An operator's keyboard rides on an arm that swings through 90 degrees in front of a machine. The tray under it is wanted. Measure from the axis of the monitor's post: x to the right, y away from the operator; mm.

- Keyboard: 438 long, 140 deep, 26 high at the front and 46 at the back; it lies loose in front of the post
- Below: a stiff plate from x -198 to 225 and y -193 to 15, narrowing to 90 at the back, with M4 threads at (±150, -170)
- The post stands on the tray and is bolted through it with two M8 screws at x ±20, y 0
- The mouse is used on the right, so nothing may stand up there
- Hands lean on the front edge with up to 150 N
- The keyboard must stay put when the arm is swung
- 300 a year

The plate below carries the load, so the tray only has to hold the keyboard and give hands a smooth edge. Folded 2.3 mm DC01 is stiff enough for that; a trim on the front lip makes the edge smooth, and tape under the keyboard holds it where no lip can. It overhangs the plate by just 10 mm along the front, where hands lean, so it hardly bends under 150 N.

The floor is 450 x 218 mm. Lengthwise that leaves about 10 mm of play for the keyboard, and in depth it reaches from the front edge to behind the post.

Two edges are turned up. The front one is 17 mm high, lower than the keyboard's 26 mm, so that wrists pass over it. Left bare, it would end in a cut edge 2.3 mm wide with square corners, which is not the smooth edge that hands leaning with 150 N need. So the lip's two upper corners are rounded by 10 mm, and a rubber edge trim is pushed over its whole length, with its legs nicked to follow the corners. That makes the edge round and some 6 mm wide; with some 2 mm more it is still lower than the keyboard. The left one is 34 mm high and stops the keyboard on that side when the arm swings. Its upper corners are rounded likewise, since one of them stands beside the hands. The right side stays flat for the mouse, so toward the right only friction would hold the keyboard. That is not enough: if the arm meets its stop at 0.5 m/s, with a friction coefficient of 0.5, the keyboard would slide 0.5² / (2 x 0.5 x 9.81) = 0.025 m, or 25 mm, and it has at most 10 mm to the tray's edge. So two strips of hook-and-loop tape, 25 x 100 mm, hold it to the floor; they also keep it from sliding back toward the post. They lie lengthwise at x ±100, y -127, clear of the screws' heads, and are 3 to 3.5 mm thick when closed: the keyboard's feet hold it 3 mm off the floor, so the halves of a thinner tape would not meet. Even if the arm stops within 1 mm, the keyboard's 0.52 kg pull with 0.52 x 0.5² / (2 x 0.001) = 65 N, or 0.013 N/mm² on the strips' 5000 mm²; such tape holds about 0.05 N/mm² in shear. The two folds stop short of their common corner, so they can be bent without tearing.

Two 9 mm holes take the post's bolts and two of 4.5 mm the screws. Powder coat finishes it; the trim and the tape go on after that.

The part in CadQuery (millimetres):

```python
"""Keyboard tray. About the monitor post."""

import cadquery as cq


def pair(u, v=0):
    return [(-u, v), (u, v)]


CHASSIS = 2.28
CLEAR = {3: 3.4, 4: 4.5, 5: 5.5, 6: 6.6, 8: 9, 10: 11}
MAST_AT = (615, -800)
TRAY_X, TRAY_Y, TRAY_LIP = (392, 842), (-1003, -785), 17
LIP_CORNER = 10  # radius of the lips' upper corners
TRAY_SCREWS = pair(150, -170)  # from the monitor post


def fold(plane, start, end, height, t):
    """Section of a folded sheet: a lip of the given height at start, and a floor from there to end. The bend has an inside radius of t."""
    return (
        plane.moveTo(start, height)
        .lineTo(start, 2 * t)
        .tangentArcPoint((2 * t, -2 * t))
        .lineTo(end, 0)
        .lineTo(end, t)
        .lineTo(start + 2 * t, t)
        .tangentArcPoint((-t, t))
        .lineTo(start + t, height)
        .close()
    )


MAST_BOLTS = pair(20)

(x0, x1), (y0, y1) = (x - MAST_AT[0] for x in TRAY_X), (y - MAST_AT[1] for y in TRAY_Y)
relief = 2 * CHASSIS + 1

front = (
    fold(cq.Workplane("YZ", origin=(x0 + relief, 0, 0)), y0, y1, TRAY_LIP, CHASSIS)
    .extrude(x1 - x0 - relief)
    .faces(">Z")
    .edges("|Y")
    .fillet(LIP_CORNER)  # a rubber edge trim goes over this lip
)
side = (
    fold(cq.Workplane("XZ", origin=(0, y0 + relief, 0)), x0, 0, 2 * TRAY_LIP, CHASSIS)
    .extrude(-(y1 - y0 - relief))
    .faces(">Z")
    .edges("|X")
    .fillet(LIP_CORNER)
)

tray = (
    front.union(side)
    .copyWorkplane(cq.Workplane("XY", origin=(0, 0, CHASSIS)))
    .pushPoints(MAST_BOLTS)
    .hole(CLEAR[8], CHASSIS)
    .copyWorkplane(cq.Workplane("XY", origin=(0, 0, CHASSIS)))
    .pushPoints(TRAY_SCREWS)
    .hole(CLEAR[4], CHASSIS)
)

result = tray
```
